This fitting holds the turning hose joint in the foot of a spray gun's handle. Datum is the handle's end face; up is into the handle.

The handle is tapped M14x1, 17.5 mm deep. A brass gland in it, 12.9 mm across, must be held up by your part at 15.7 mm; paint at 248 bar pushes it down with 2.8 kN.

The turning core comes down through your part. Its head is 10.8 mm across and its stem 8 mm. Under the head is a plastic ring, 10.9 mm across, that needs a floor at 6.7 mm up and brings 570 N. Below, a 16 mm disc spring bears on your end face, 17.3 mm down.

A loose plate, 3 mm thick with a 15.8 mm hole, must stay free between handle and housing. The hose can pull 150 N sideways, 38 mm down. The hose fitting takes a 19 mm spanner. It also carries the earth. 20,000 a year, proofed at 1.5 times the pressure.

I turn it from 19 mm hexagon bar, so one spanner size fits both this and the hose fitting. The steel is free-cutting 11SMnPb30. Electroless nickel covers the bores as well as the outside, and it conducts.

The M14 spigot ends where the gland needs it. Its 11 mm bore takes the core's head and stops at the ring's floor. Below that the bore is only 8.08 mm and guides the stem. The thin part, about 0.9 mm under the thread, carries the gland in compression: 4.2 kN at proof over 33 mm² is about 130 MPa at most.

A 15.6 mm shoulder, 3.3 mm long, bears on the handle's end. It leaves the plate 0.3 mm of play however tight the thread is. The thread relief beside it is 12.7 mm across, over the narrow bore. There the hose's 5.7 N m gives about 34 MPa.

CAD program (CadQuery, mm):

```python
"""Swivel housing. Z runs down, out of the handle, from the top of the hexagon, which lies 3.3 mm below the handle's end face."""

from math import cos, radians, tan
import cadquery as cq

FOOT_THREAD = (14, 1)
HEX = 19
SHOULDER_D = 15.6
SHOULDER_L = 3.3
HOUSING_L = 14
SPIGOT_L = 19
SPIGOT_RELIEF = (12.7, 1.5)
SWIVEL_BORE = 11
SWIVEL_FLOOR = -10
STEM_BORE = 8.08


def corners(d):
    return d / cos(radians(30))


def hexagon_rows(af, z0, z1):
    """A hexagon's envelope, with its corners turned off at 30 degrees."""
    d = corners(af) + 0.1
    drop = (d - af + 0.4) / 2 * tan(radians(30))
    return [(af - 0.4, z0), (d, z0 + drop), (d, z1 - drop), (af - 0.4, z1)]


envelope = (
    cq.Workplane("XZ")
    .polyline([(0, 0), *((d / 2, z) for d, z in hexagon_rows(HEX, 0, HOUSING_L)), (0, HOUSING_L)])
    .close()
    .revolve(360, (0, 0, 0), (0, 1, 0))
)
head = cq.Workplane("XY").polygon(6, corners(HEX)).extrude(HOUSING_L).intersect(envelope)

housing = (
    cq.Workplane("XY", origin=(0, 0, -SPIGOT_L))
    .circle(FOOT_THREAD[0] / 2)
    .extrude(SPIGOT_L - SHOULDER_L - SPIGOT_RELIEF[1])
    .faces("<Z")
    .chamfer(0.7)
    .faces(">Z")
    .workplane()
    .circle(SPIGOT_RELIEF[0] / 2)
    .extrude(SPIGOT_RELIEF[1])
    .faces(">Z")
    .workplane()
    .circle(SHOULDER_D / 2)
    .extrude(SHOULDER_L)
    .union(head)
    .faces("<Z")
    .workplane()
    .cboreHole(STEM_BORE, SWIVEL_BORE, SWIVEL_FLOOR + SPIGOT_L)
)

result = housing
```
